This piece closes the rear end of a motor over its encoder and carries the feedback receptacle. The 23 kg motor is also stood on it during handling.

Datum: the flat rear face of the motor's bracket, and the shaft axis; y points to the connector side.

- Blind M4 holes in the bracket, on a 114 mm circle at 45°, 135°, 230° and 310° from x.
- Encoder with its screws: 92 mm across, 31 mm deep, with leads behind it to 35 mm. A grommet for more leads, 11 mm wide, sits in the bracket at (9, 48).
- Receptacle facing +y: flange 38.1 mm square, four M3 screws 29.4 mm apart, put in with thread lock, body 28.6 mm. It stands 22.2 mm high on a 0.8 mm gasket, and its end must stay within 88 mm of the axis.
- Room: 60 mm deep, 176 mm square.

IP65, about 95 °C, 5,000 a year.

Jets, heat and handling ask for a closed metal cup. I die cast it in A380, with 3 mm walls and a 2.5 mm floor, and mill only the receptacle's seat.

The cup is 94 mm wide inside at its mouth, round the 92 mm encoder. A neck toward +y, 45 mm wide, covers the grommet and carries the receptacle. Its seat is 64 mm from the axis, so the receptacle ends at 64 + 0.8 + 22.2 = 87 mm. Its M3 holes go through the wall, and the thread lock seals them.

The casting is 38.3 mm high and the flange 38.1 mm, which at the middle of the casting's height would leave 0.1 mm to the ground. That is less than the usual ±0.2 mm on the holes' height, so a standing motor could rest on the receptacle. The floor's rounded edge also leaves less than 38 mm of flat seat, which starts 0.55 mm above the ground. So the receptacle's opening and screw holes sit 0.5 mm nearer the bracket; the flange clears the ground by 0.6 mm and the bracket by 0.8 mm. At the cup's mouth it overhangs the seat by 0.4 mm, and the gasket still has 3.9 mm of seat there beside the opening. The leads have room too: the floor's inside lies 37 mm from the bracket.

A 1.5 mm nitrile gasket seals the joint. Lands 1.2 mm high round the four screws stop the squeeze at 20% and put metal on metal. The screw holes follow the bracket's uneven spacing, so the cover fits one way only.

The 226 N of a standing motor comes in through the four lands, 57 N on each, or 2 MPa on its 29 mm². The flange carries it 8.5 mm to the wall: 57 × 8.5 = 485 N mm on a strip 8 mm wide and 4 mm thick, or 23 MPa, against a yield strength of about 160 MPa. The 3 mm wall takes the same bending where the flange joins it: 485 N mm on 8 mm of wall is 40 MPa, a quarter of the yield strength. Toward the floor it falls to about 0.2 MPa.

CAD program (CadQuery, mm):

```python
"""Encoder cover. Its outer floor is z = 0 and it opens toward +z; the bracket's rear face is at z = 39.5."""

import math
import cadquery as cq

FACE = 208  # from the cover's outer floor to the motor's front face; names in _AT are depths behind that face
FRAME_AT, FRAME_L = 20, 138
REAR_AT = FRAME_AT + FRAME_L
REAR_PAD_T = 10.5
DRAFT_OUT = 1.5
DRAFT_IN = 3
CAST_R = 1.5
PAD_AT = REAR_AT + REAR_PAD_T
GASKET_SET = 1.2
COVER_LAND_D = 8
COVER_D, COVER_WALL, COVER_FLOOR, COVER_FLANGE, COVER_FLANGE_T = 100, 3, 2.5, 106, 4
COVER_PCD, COVER_ANGLES = 114, (45, 135, 230, 310)  # it goes on one way only
COVER_NECK_W, COVER_SEAT_Y, COVER_SEAT_T = 45, 64, 6
COVER_SEAT_LIFT = 0.5  # from the middle of the casting's height toward the bracket: keeps the receptacle's flange off the ground
M4_HOLE = 4.5
COVER_H = FACE - PAD_AT - GASKET_SET
FEEDBACK = dict(holes=29.4, cut=29.5)


def polar(r, degrees):
    return r * math.cos(math.radians(degrees)), r * math.sin(math.radians(degrees))


def lean(height, degrees):
    return height * math.tan(math.radians(degrees))


def outline(points):
    """A closed sketch through points (u, v, r); r rounds that corner."""
    sketch = cq.Sketch().polygon([p[:2] for p in points + points[:1]])
    for x, y, radius in points:
        sketch = sketch.reset().vertices(cq.selectors.NearestToPointSelector((x, y, 0))).fillet(radius)
    return sketch.reset()


def corners(across, along=None):
    return [(x * across / 2, y * (along or across) / 2) for x, y in ((1, 1), (-1, 1), (-1, -1), (1, -1))]


COVER_PLACES = [polar(COVER_PCD / 2, a) for a in COVER_ANGLES]


def core_pin(place, z, depth, d):
    """A tapered core pin that enters at height z; depth is signed."""
    return cq.Solid.makeCone(
        d / 2,
        d / 2 - lean(abs(depth), DRAFT_IN),
        abs(depth),
        cq.Vector(*place, z),
        cq.Vector(0, 0, 1 if depth > 0 else -1),
    )


def cover_flange_points():
    half, neck = COVER_FLANGE / 2, COVER_NECK_W / 2 + 2
    right = [(half, -half, 8), (half, half, 8), (neck, half, 3), (neck, COVER_SEAT_Y, 2)]
    return right + [(-x, y, r) for x, y, r in right[::-1]]


def cover_section(d, neck_w, neck_to, inset=0):
    """A round cup with a neck toward +y."""
    r, x, y = d / 2 - inset, neck_w / 2 - inset, neck_to - inset
    shoulder = math.sqrt(r**2 - x**2)
    return (
        cq.Sketch()
        .arc((-x, shoulder), (0, -r), (x, shoulder))
        .segment((x, y))
        .segment((-x, y))
        .close()
        .assemble()
        .vertices(">Y")
        .fillet(2.5 - inset)
        .reset()
        .vertices("<Y")
        .fillet(2.5 + inset)
        .reset()
    )


def drafted_cup(d, neck_w, neck_to, floor):
    """The section at COVER_H, drawn in by the draft down to the floor."""
    height = COVER_H - floor
    bottom = cover_section(d, neck_w, neck_to, lean(height, DRAFT_OUT))
    top = cover_section(d, neck_w, neck_to).moved(cq.Location((0, 0, height)))
    return cq.Workplane("XY", origin=(0, 0, floor)).placeSketch(bottom, top).loft()


def cover_room():
    room = drafted_cup(COVER_D - 2 * COVER_WALL, COVER_NECK_W - 2 * COVER_WALL, COVER_SEAT_Y - COVER_SEAT_T + 1, COVER_FLOOR)
    return room.faces("<Z").edges().fillet(1)


def encoder_cover_casting():
    cup = drafted_cup(COVER_D, COVER_NECK_W, COVER_SEAT_Y + lean(COVER_H, DRAFT_OUT) + 0.3, 0)
    cup = cup.faces("<Z").edges().fillet(CAST_R)
    flange = (
        cq.Workplane("XY", origin=(0, 0, COVER_H))
        .placeSketch(outline(cover_flange_points()))
        .extrude(-COVER_FLANGE_T, taper=DRAFT_IN)
    )

    def in_the_joint(edge):
        """Whether the edge is where the flange meets the cup, below the top face."""
        middle = edge.positionAt(0.5)
        point = cq.Vertex.makeVertex(*middle.toTuple())
        return middle.z < COVER_H - 0.1 and all(point.distance(body.val()) < 1e-3 for body in (cup, flange))

    casting = cup.union(flange).edges().filter(in_the_joint).fillet(1)
    casting = casting.cut(cover_room())
    for p in COVER_PLACES:  # lands
        casting = casting.union(cq.Workplane(obj=core_pin(p, COVER_H, GASKET_SET, COVER_LAND_D)))
    for p in COVER_PLACES:
        casting = casting.cut(cq.Workplane(obj=core_pin(p, COVER_H + GASKET_SET, -COVER_FLANGE_T - GASKET_SET, M4_HOLE + 0.5)))
    return casting


seat = cq.Plane(origin=(0, COVER_SEAT_Y, COVER_H / 2 + COVER_SEAT_LIFT), xDir=(1, 0, 0), normal=(0, 1, 0))
receptacle = (
    cq.Workplane(seat)
    .circle(FEEDBACK["cut"] / 2)
    .pushPoints(corners(FEEDBACK["holes"]))
    .circle(1.5)  # M3
    .extrude(-COVER_SEAT_T - 2)
)
left_side = cq.Workplane("YZ").rect(4 * COVER_FLANGE, 4 * COVER_FLANGE).extrude(-COVER_FLANGE)
cover = (
    encoder_cover_casting()
    .cut(cq.Workplane(seat).box(COVER_FLANGE, 2 * COVER_H, 5, centered=(True, True, False)))
    .cut(receptacle)
    .intersect(left_side)
    .mirror("YZ", union=True)
)

result = cover
```
